A tubular heater, 6.5 mm thick, has to be pressed into grooves in the back of a waffle iron's plate, evenly along six parallel legs. The legs are 46 mm apart and 90 long; take their common centre, level with the tubes' crowns, as datum. Loops join them in front, out to y -71, and behind. Six bosses tapped M4 stand at x 0 and ±92, y ±26, with tops 1 mm below the crowns. A temperature switch begins at y 45, and behind it are the heater's terminals, which must stay free. A felt mat, 244 x 110 x 26 mm, has to stay in place on top, under a cover that touches it; in the iron's lower half all this hangs upside down. The heater runs at up to 450 °C. There are two to an iron, 6,000 a year.

Pressure must reach all six legs from six screws, so the part is a stiff plate: 2 mm 430 stainless, laser cut and folded, 250 x 116 mm. It covers the front loops and all but the last 3 mm of the legs, and ends at y 42, short of the switch.

Each screw sits midway between two legs. At 0.4 Nm an M4 screw pulls roughly 0.4 / (0.2 x 0.004) = 500 N. Over a 46 mm span that is 5,750 Nmm, or about 160 MPa across the half-width beside a hole. The plate bends about 0.13 mm, well within the 1 mm above the bosses, so it always bears on the tube and can be tightened again.

Rims 12 mm high turn away from the heater. They stiffen the edges and hold the felt with 1 mm of play a side. Their corners stay open, as nothing has to be sealed.

CAD program (CadQuery, mm):

```python
"""Heater clamp. A stiff plate: six locked screws at 0.4 Nm press the heater into its grooves; its rims hold the insulation

Drawn with the rims down: the face on z = 0 bears on the heater, which lies above it.
The origin is the middle of that face, 16 mm in front of the legs' common centre.
CAVITY_Y, HEATER_Y, CLAMP_Y and CLAMP_SCREWS count from the middle of the iron's plate, 4 mm in front of the legs' common centre.
"""

import cadquery as cq

SEAM = 0.2  # gap at the rims' corners, which stay open
CLEAR = {3: 3.4, 4: 4.5, 5: 5.5, 8: 9}  # clearance holes
PITCH = 46
CAVITY_Y = 4
HEATER_Y = CAVITY_Y
CLAMP_W = 250
CLAMP_D = 116
CLAMP_H = 12
CLAMP_T = 2
CLAMP_Y = -12
CLAMP_SCREWS = [(x, y + HEATER_Y) for x in (-2 * PITCH, 0, 2 * PITCH) for y in (-26, 26)]  # each midway between two legs
UP = (True, True, False)


def channel(span, run, h, t, r):
    """A folded strip along y with its floor on z = 0 and a wall on either side."""
    inside = (
        cq.Workplane("XY", origin=(0, 0, t))
        .box(span - 2 * t, run, h, centered=UP)
        .edges("|Y and <Z")
        .fillet(r)
    )
    return (
        cq.Workplane("XY")
        .box(span, run, h, centered=UP)
        .edges("|Y and <Z")
        .fillet(r + t)
        .cut(inside)
    )


def pan(w, d, h, t, r):
    """A folded box with its floor on z = 0."""
    bend = r + t
    box = channel(w, d - 2 * bend, h, t, r).union(
        channel(d, w - 2 * bend, h, t, r).rotate((0, 0, 0), (0, 0, 1), 90)
    )
    # the walls run on into the corners
    walls = cq.Workplane("XY", origin=(0, 0, bend))
    sides = walls.rarray(w - t, 1, 2, 1).box(t, d - 2 * (t + SEAM), h - bend, centered=UP)
    ends = walls.rarray(1, d - t, 1, 2).box(w, t, h - bend, centered=UP)
    return box.union(sides).union(ends)


CLAMP_HOLES = [(x, y - CLAMP_Y) for x, y in CLAMP_SCREWS]

holes = (
    cq.Workplane("XY")
    .pushPoints(CLAMP_HOLES)
    .circle(CLEAR[4] / 2)
    .extrude(2 * CLAMP_T, both=True)
)

result = (
    pan(CLAMP_W, CLAMP_D, CLAMP_H, CLAMP_T, CLAMP_T)
    .rotate((0, 0, 0), (0, 1, 0), 180)
    .cut(holes)
)
```
